- What it does: takes the power of a small servo motor into the first gear wheel.
- Datum: the motor's front face, z = 0 on the shaft's axis, millimetres.
- Motor: shaft 1.0 in diameter, ending at z = 3.0; its nose stands up to z = 0.6.
- Wheel: steel, 37 teeth, module 0.2, 20 degrees, shifted in 0.45 modules, 4.8 away, teeth from z = 2.0 to 2.9.
- The motor is fitted with the pinion already on it, through a hole of 3.0 that ends at z = 3.2.
- 3.1 mN m at stall; 25,000 rpm; light grease.
- Supply: 10,000 a year.

Eleven teeth of module 0.2 match the 4.8 mm centre distance. They are shifted out by 0.35 modules, about what 11 teeth need to avoid undercut. The tips are topped slightly to 2.72 mm, and the pinion passes the 3.0 mm hole with 0.14 mm a side.

The tooth force is only 0.0031 / 0.0011 = 2.8 N, so brass is strong enough. It comes as drawn pinion wire with the teeth already on it. Each piece is faced, drilled and reamed while still on the wire, then parted off, with no tooth cutting.

The bore is reamed to 0.98 mm and pressed on the shaft, which leaves 0.43 mm of brass under the tooth roots. A 0.15 mm lead-in at the lower end starts the press straight. The pinion is 2 mm long, from z = 1.0 to the shaft's end. That covers the wheel and stays 0.4 mm above the motor's nose.

CAD program (CadQuery, mm):

```python
"""Motor pinion. Here z = 0 is its lower end, which sits 1.0 above the motor's front face."""

from math import atan, cos, hypot, pi, radians, sin, sqrt, tan
import cadquery as cq

SMALL_LEAD_IN = 0.15


class Gear:
    def __init__(self, module, teeth, shift, thin=0, addendum=1):
        self.module = module
        self.teeth = teeth
        self.shift = shift
        self.thin = thin
        self.addendum = addendum


PRESSURE_ANGLE, ROOT_FILLET, TOPPED = 20, 0.3, 0.95  # fillet and addendum in modules
MOTOR_PINION = Gear(0.2, 11, 0.35, addendum=TOPPED)


def tip_d(gear):
    return gear.module * (gear.teeth + 2 * gear.addendum + 2 * gear.shift)


def root_d(gear):
    return gear.module * (gear.teeth - 2.5 + 2 * gear.shift)


MOTOR_PINION_L = 2
MOTOR_PINION_BORE = 0.98


def polar(r, angle):
    return r * cos(angle), r * sin(angle)


def toothed(gear, length):
    """A spur gear without its bore, with a tooth on +x."""
    # each flank is two arcs that keep within 0.001 of the involute
    alpha, pitch = radians(PRESSURE_ANGLE), gear.module * gear.teeth / 2
    base, root, top = pitch * cos(alpha), root_d(gear) / 2, tip_d(gear) / 2
    thickness = gear.module * (pi / 2 + 2 * gear.shift * tan(alpha)) - gear.thin
    low = base if base > root + 0.02 else root
    first, last = (sqrt((r / base) ** 2 - 1) for r in (low, top))
    rolls = [first + (last - first) * k / 4 for k in range(5)]
    flank = [(base * hypot(1, roll), thickness / (2 * pitch) + tan(alpha) - alpha - roll + atan(roll)) for roll in rolls]
    foot, step = flank[0][1], 2 * pi / gear.teeth

    outline = cq.Workplane("XY").moveTo(*polar(root, -foot))
    for k in range(gear.teeth):
        turn = k * step
        up = [polar(r, turn - half) for r, half in flank]
        down = [polar(r, turn + half) for r, half in reversed(flank)]
        if low > root:
            outline = outline.lineTo(*up[0])
        outline = (
            outline.threePointArc(up[1], up[2])
            .threePointArc(up[3], up[4])
            .threePointArc(polar(top, turn), down[0])
            .threePointArc(down[1], down[2])
            .threePointArc(down[3], down[4])
        )
        if low > root:
            outline = outline.lineTo(*polar(root, turn + foot))
        outline = outline.threePointArc(polar(root, turn + step / 2), polar(root, turn + step - foot))
    body = outline.close().extrude(length)
    if low > root:
        body = (
            body.edges("|Z")
            .filter(lambda e: hypot(e.Center().x, e.Center().y) < root + 0.001)
            .fillet(ROOT_FILLET * gear.module)
        )
    return body


def countersink(d, size):
    """A 90 degree lead-in for a hole of diameter d whose mouth lies on z = 0 and looks down."""
    return cq.Workplane(obj=cq.Solid.makeCone(d / 2 + size, d / 4, d / 4 + size))


result = (
    toothed(MOTOR_PINION, MOTOR_PINION_L)
    .faces(">Z")
    .workplane(origin=(0, 0, 0))
    .hole(MOTOR_PINION_BORE)
    .cut(countersink(MOTOR_PINION_BORE, SMALL_LEAD_IN))
)
```
